Right-hand wall of a camera cage on a racing quadcopter's nose. It holds and guards the camera in crashes. Datum: hub centre, upper face of the lower hub plate.
- Inner face 14.1 mm right of the centreline.
- Upper hub plate: underside 20 mm up, 3 mm thick. Its slot, 3.15 mm wide, runs from 42.9 to 58.1 mm ahead.
- Lower hub plate: 3 mm thick, with a notch open to the front that ends 82.7 mm ahead.
- Camera: 28 mm wide in a 28.2 mm gap. Its M2 pivot is 78 mm ahead and 16.7 up. A second M2 screw, 6 mm from it, swings from 25 to 55 degrees below straight ahead.
- M3 cross posts: 74 ahead and 53 up; 44 ahead and 39.5 up.
- Roof tab, 8 × 2 mm, centred 59.1 ahead and 48.4 up, sloping 28 degrees down to the rear.
- An action camera above needs a 20 mm strap or an M3 screw.
- 300 a year.

This plate has to guard the camera in a crash, so it is aluminium, which bends where a laminate would crack. It is milled from 3 mm sheet and anodised.

The lower part is a jaw 20 mm high, trapped between the hub plates. Two tabs rise into the upper plate's slot and span 15 of its 15.15 mm, so they set the fore-and-aft position. The toe keeps 0.3 mm clear of the end of its notch and does not fight them.

Round the camera the plate is pocketed from outside to a 1.5 mm web, flush with the inner face. The camera's screws can draw so thin a web in over the 0.1 mm of play on each side. The web has a 2.2 mm pivot hole and an arc slot of 30 degrees.

The top edge follows the roof's slope. Its rear end is a 3.5 mm radius round the post hole, which leaves 1.9 mm of metal. A 22 × 2.5 mm slot takes the strap, and a window lightens the jaw.

The part in CadQuery (millimetres):

```python
"""Camera plate right, lying on its inner face: x runs ahead from the hub centre, y up from the lower hub plate's upper face.

It is the mirror image of the left plate, whose sizes below have x running to the rear.
"""

import math

import cadquery as cq

PLATE = 3
ROOF_PLATE = 2
TUBE = 20
M2_HOLE = 2.2
M3_HOLE = 3.2
TAB_LEAD = 0.5
SLOT_PLAY = 0.15
RELIEF, RELIEF_IN = 0.8, 0.5
CAGE_TABS = (-58, -43)
CAGE_TAB_GAP, CAGE_TAB_GAP_AT = 2, -50
JAW_END, TOE_END = -40, -83  # the jaw's end under the top plate
ROOF_PEAK, ROOF_SLOPE, ROOF_EDGE = (-75, 60), 28, 52
CAGE_BACK = [(-55, 36.3, 10), (-63.8, 31, 9), (-63.8, TUBE, 1)]
CAGE_FRONT = [(-85.5, -PLATE, 0.5), (-101.5, 12, 2), (-102.7, 14.8, 2), (-92, 33.5, 0.5), (-84, 34.5, 5), (-81, 48.5, 25)]
HORN_RADIUS = 3.5
WINDOW = [(-93, 13.5, 2), (-85, 30, 7), (-72, 30, 7), (-69.5, 5, 6), (-79, 3.7, 7)]
WEB_EDGE = [(-87, 9.3, 1), (-85.5, 16.5, 2), (-81.5, 16.5, 1), (-79.5, 20.5, 2.5), (-70.9, 19, 1)]
WEB = 1.5
WEB_HOLE, WEB_HOLE_AT = 8, (-75.3, 10)
JAW_WINDOW, JAW_WINDOW_AT = (20, 13, 3), (-53.5, 10)  # lightens the jaw
CAMERA_PIVOT = (-78, 16.7)  # the full tilt is free for a camera 26 high that reaches 10 behind the pivot, or 28 high and 9 behind
CAMERA_ARC = (6, 205, 30)  # radius, start, sweep
EYE = [(-74.8, 47.3, 2), (-62.5, 40.8, 1), (-67.5, 35.2, 4.5), (-74, 36, 4.5)]
ROOF_TAB_AT = 19.5
ROOF_SUNK = 2.8
ROOF_TAB = 8
ROOF_SLOT = ROOF_TAB - 0.5  # between the centres of its round ends, which stop the tab
CAGE_STRAP_AT, CAGE_STRAP = (20.5, 7.3), (22, 2.5)
CAGE_POSTS = ((-74, 53), (-44, 39.5))  # a standoff ties the plates at each end of the roof
HOLDER_HOLE = (-78, 35.5)  # for the M3 screw of an action-camera holder


def contour(corners):
    """A face through corners (x, y, radius)."""
    points = [c[:2] for c in corners]
    face = cq.Sketch().polygon([*points, points[0]])
    for x, y, radius in corners:
        if radius:
            face = face.reset().vertices(cq.selectors.NearestToPointSelector((x, y, 0))).fillet(radius)
    return face.reset()


def down_roof(along, under):
    """A workplane on the camera plate, measured from the peak down the slope and under the top edge."""
    slope = math.radians(ROOF_SLOPE)
    roof = cq.Plane(origin=(*ROOF_PEAK, 0), xDir=(math.cos(slope), -math.sin(slope), 0), normal=(0, 0, 1))
    return cq.Workplane(roof).center(along, -under)


def make_tilt_slot():
    """The round-ended slot along the camera's tilt arc."""
    radius, start, sweep = CAMERA_ARC
    inner, outer = radius - M2_HOLE / 2, radius + M2_HOLE / 2

    def at(r, angle):
        return r * math.cos(math.radians(angle)), r * math.sin(math.radians(angle))

    middle, end = start + sweep / 2, start + sweep
    return (
        cq.Workplane("XY", origin=(*CAMERA_PIVOT, 0))
        .moveTo(*at(outer, start))
        .threePointArc(at(outer, middle), at(outer, end))
        .tangentArcPoint(at(inner, end), relative=False)
        .threePointArc(at(inner, middle), at(inner, start))
        .tangentArcPoint(at(outer, start), relative=False)
        .close()
        .extrude(PLATE)
    )


def make_camera_plate_left():
    """The jaw is trapped between the hub plates; its tabs key into the top plate and its toe into the bottom plate."""
    front, rear = CAGE_TABS
    top, gap = TUBE + PLATE, CAGE_TAB_GAP / 2
    horn = down_roof(ROOF_EDGE, 0).plane.origin
    jaw = [(front, TUBE, 0), (front, top, TAB_LEAD), (CAGE_TAB_GAP_AT - gap, top, TAB_LEAD), (CAGE_TAB_GAP_AT - gap, TUBE, 0.9),
           (CAGE_TAB_GAP_AT + gap, TUBE, 0.9), (CAGE_TAB_GAP_AT + gap, top, TAB_LEAD), (rear, top, TAB_LEAD), (rear, TUBE, 0),
           (JAW_END, TUBE, 0.5), (JAW_END, 0, 1), (TOE_END, 0, 0), (TOE_END, -PLATE, TAB_LEAD)]
    plate = (
        cq.Workplane("XY")
        .placeSketch(contour([(*ROOF_PEAK, 0.5), (horn.x, horn.y, HORN_RADIUS), *CAGE_BACK, *jaw, *CAGE_FRONT]))
        .extrude(PLATE)
        .pushPoints([(front - RELIEF_IN, TUBE + RELIEF_IN), (rear + RELIEF_IN, TUBE + RELIEF_IN), (TOE_END + RELIEF_IN, -RELIEF_IN)])
        .circle(RELIEF)
        .cutBlind(PLATE)
    )
    pocket = cq.Workplane("XY", origin=(0, 0, WEB)).placeSketch(contour(WINDOW)).extrude(PLATE)
    window = cq.Workplane("XY").placeSketch(contour([*WINDOW[:3], *WEB_EDGE[::-1]])).extrude(PLATE)
    eye = cq.Workplane("XY").placeSketch(contour(EYE)).extrude(PLATE)
    jaw_width, jaw_height, jaw_radius = JAW_WINDOW
    jaw_window = (
        cq.Workplane("XY", origin=(*JAW_WINDOW_AT, 0))
        .rect(jaw_width, jaw_height)
        .extrude(PLATE)
        .edges("|Z")
        .fillet(jaw_radius)
    )
    roof_slot = down_roof(ROOF_TAB_AT, ROOF_SUNK).slot2D(ROOF_SLOT + ROOF_PLATE + SLOT_PLAY, ROOF_PLATE + SLOT_PLAY).extrude(PLATE)
    strap_slot = down_roof(*CAGE_STRAP_AT).slot2D(*CAGE_STRAP).extrude(PLATE)
    return (
        plate.cut(pocket)
        .cut(window)
        .cut(eye)
        .pushPoints([WEB_HOLE_AT])
        .circle(WEB_HOLE / 2)
        .cutBlind(PLATE)
        .cut(jaw_window)
        .pushPoints([CAMERA_PIVOT])
        .circle(M2_HOLE / 2)
        .cutBlind(PLATE)
        .cut(make_tilt_slot())
        .cut(roof_slot)
        .cut(strap_slot)
        .pushPoints([*CAGE_POSTS, HOLDER_HOLE])
        .circle(M3_HOLE / 2)
        .cutBlind(PLATE)
    )


result = make_camera_plate_left().mirror("YZ")
```
